When a robot's elbow overruns its working travel, a steel pin under the outer arm strikes the side of the inner arm. We need the soft part between them.
- The pin is Ø12 and stands 24 mm out of the outer arm's flat underside, pointing down, 155 mm from the elbow axis.
- The inner arm's top lies 2 mm below that underside. Its flank is 63.5 mm from its own centreline and some 40 mm high.
- Working travel is ±142° from arms in line, and must stay free. The bare castings would meet at about 155°.
- A slow overrun brings about 15 J and 6 kN, from either side.
- It is renewed after a crash, by hand, without glue.
- Dry indoor use; 800 a year.

A blow can come from either side, so the buffer is a round cap, the same all the way round. It is cast in polyurethane, which is tough and can be stretched over the pin.

- **Grip:** the bore is 11.7 mm for a 12 mm pin. That 2.5% stretch holds it without glue, and a 0.5 mm chamfer helps it on.
- **Diameter:** 50 mm puts 19 mm of urethane round the pin. Contact comes when 155 × sin(180° − angle) = 63.5 + 25, which is at about 145°. That leaves 3° beyond the working travel and some 10° before the castings.
- **Length:** 27 mm, with a bore 24 mm deep. The cap covers the whole free pin, and a 3 mm floor closes its end, so no steel edge faces the arm.
- **Blow:** the diameter comes from this need. A round cap stiffens as a flat flank presses it: the force grows roughly as the give to the power 1.5. To take 15 J within 6 kN, it must then give 2.5 × 15 J / 6 kN = 6.3 mm, which is 33% of the urethane beside the pin. Urethane can give about 40% of its thickness. A 22 mm cap, with 5 mm beside the pin, could give only 2 mm and take some 5 J at 6 kN; a 40 mm cap, with 14 mm, could give 5.6 mm and take some 13 J. So thick a cap is better cast in polyurethane than injection moulded, and a sample must be pressed to settle the hardness. The power of 1.5 is only an estimate, so 6.3 mm of give at 6 kN is not proof enough: the sample must take the full 15 J before the force passes 6 kN. If it falls short, the diameter can grow to 55 mm, where contact comes at about 144°, still 2° beyond the working travel.

The outer end has a 1.5 mm chamfer.

The part in CadQuery (millimetres):

```python
"""Buffer. A cap on its pin. z = 0 is its open end, at the outer arm's underside; +z runs down along the pin."""

import cadquery as cq

LEAD_IN = 0.5
STRETCH = 0.025  # rubber and urethane are stretched or squeezed by this share to grip
BUFFER_D = 50  # leaves 19 of cast polyurethane beside the pin, which takes the blow
BUFFER_L = 27
BUFFER_PIN = 12
BUFFER_PIN_OUT = 24

hole = BUFFER_PIN * (1 - STRETCH)
buffer = (
    cq.Workplane("XY")
    .circle(BUFFER_D / 2)
    .extrude(BUFFER_L)
    .faces(">Z")
    .edges()
    .chamfer(1.5)
    .faces("<Z")
    .workplane()
    .hole(hole, BUFFER_PIN_OUT)
    .faces("<Z")
    .edges(cq.selectors.RadiusNthSelector(0))
    .chamfer(LEAD_IN)
)

result = buffer
```
